Between a starter gear and the crankshaft sits this hub, whose outside is the inner track of a one-way clutch. Heights are from the crankshaft's shoulder, on which it runs. The shaft's fillet is 37 mm across there and gone at 7 mm; a bush of 35.05 mm, 16 mm long, is pressed in at 12.5 mm. The flywheel's face is at 31.5 mm, and the hub needs about 0.5 mm of float.

The gear has a 54 mm bore, is 4 mm thick there and rests at 6.5 mm; ten 4 mm rivets on a 67 mm circle grip 8 mm in all, with heads 2.4 mm high. Twenty sprags bear on a 53.3 mm track from 16.6 to 28.2 mm, each with 5.4 kN, or 15 kN in a kickback. Before assembly they close to 52 mm. Oil from the bush must reach them over the top end. The shop's grinding wheel is large. Yearly need: 30,000.

The sprags press at over 2,000 MPa, so the track must be hard and ground. C45 is forged and turned, and only the track is induction hardened; the flange stays soft. Made apart from the gear, the hub gives the large wheel a clear run. Track, pilot, flange and bush seat are ground in one holding, which keeps them true to each other.

The flange is 4 mm thick, and its underside lies at 2.5 mm, so that the rivet heads stay 0.1 mm above the shoulder. The pilot is 53.98 mm: a slip fit doesn't disturb the finished track. A 39 mm relief, 8 mm deep, clears the shaft's fillet.

The top end is at 31 mm, which leaves the float. Its 30° cone narrows to 50.3 mm, enters the closed sprags and spreads them. Two grooves across this face, 6 mm wide and 1 mm deep, lead the oil outwards. In a kickback the soft bore may yield locally.

CAD program (CadQuery, mm):

```python
"""Hub."""

from math import radians, tan
import cadquery as cq

web_top = 7.5
edge_break = 0.3
web = 4
boss_d = 82
rivets = 10
rivet_hole_d = 4.1
rivet_circle = 67
pilot_d = 54
pilot_play = 0.02
hub_flange_z, hub_flange = 2.5, 4
gear_z = hub_flange_z + hub_flange
race_height, race_z = 16, gear_z + web_top + 1.5  # clear of the web through all the gear's end float
hub_d = 53.3
end_float = 0.5  # under the flywheel
hub_top, pilot_top = race_z + race_height - end_float, gear_z + web
lead_in, lead_in_angle = 1.5, 30  # the cone that spreads the sprags as the hub goes in
track_top, track_bottom = hub_top - lead_in / tan(radians(lead_in_angle)), pilot_top + 1
thrust_d, shoulder_r = 50, 0.4
relief_d, relief_depth = 39, 8  # clear of the crankshaft's fillet
seat_d, seat_chamfer = 35, 0.6
groove_r, groove_depth = 5, 1  # 6 wide at the face

hub_r, pilot_r = hub_d / 2, (pilot_d - pilot_play) / 2
hub = (
    cq.Workplane("XZ")
    # back
    .moveTo(relief_d / 2 + seat_chamfer, 0)
    .lineTo(thrust_d / 2, 0)
    .lineTo(thrust_d / 2 + hub_flange_z, hub_flange_z)
    # flange
    .lineTo(boss_d / 2 - edge_break, hub_flange_z)
    .lineTo(boss_d / 2, hub_flange_z + edge_break)
    .lineTo(boss_d / 2, gear_z - edge_break)
    .lineTo(boss_d / 2 - edge_break, gear_z)
    .lineTo(pilot_r + shoulder_r, gear_z)
    .tangentArcPoint((pilot_r, gear_z + shoulder_r), relative=False)
    # track
    .lineTo(pilot_r, pilot_top)
    .lineTo(hub_r, track_bottom)
    .lineTo(hub_r, track_top)
    .lineTo(hub_r - lead_in, hub_top)
    # seat
    .lineTo(seat_d / 2 + seat_chamfer, hub_top)
    .lineTo(seat_d / 2, hub_top - seat_chamfer)
    .lineTo(seat_d / 2, relief_depth + (relief_d - seat_d) / 2)
    .lineTo(relief_d / 2, relief_depth)
    .lineTo(relief_d / 2, seat_chamfer)
    .close()
    .revolve(360, (0, 0, 0), (0, 1, 0))
)

# two oil grooves across the thrust face
grooves = (
    cq.Workplane("YZ", origin=(0, 0, hub_top - groove_depth + groove_r))
    .circle(groove_r)
    .extrude(hub_d, both=True)
)
hub = hub.cut(grooves)

rivet_holes = (
    cq.Workplane("XY")
    .polarArray(rivet_circle / 2, 0, 360, rivets)
    .circle(rivet_hole_d / 2)
    .extrude(hub_top)
)
hub = hub.cut(rivet_holes)

result = hub
```
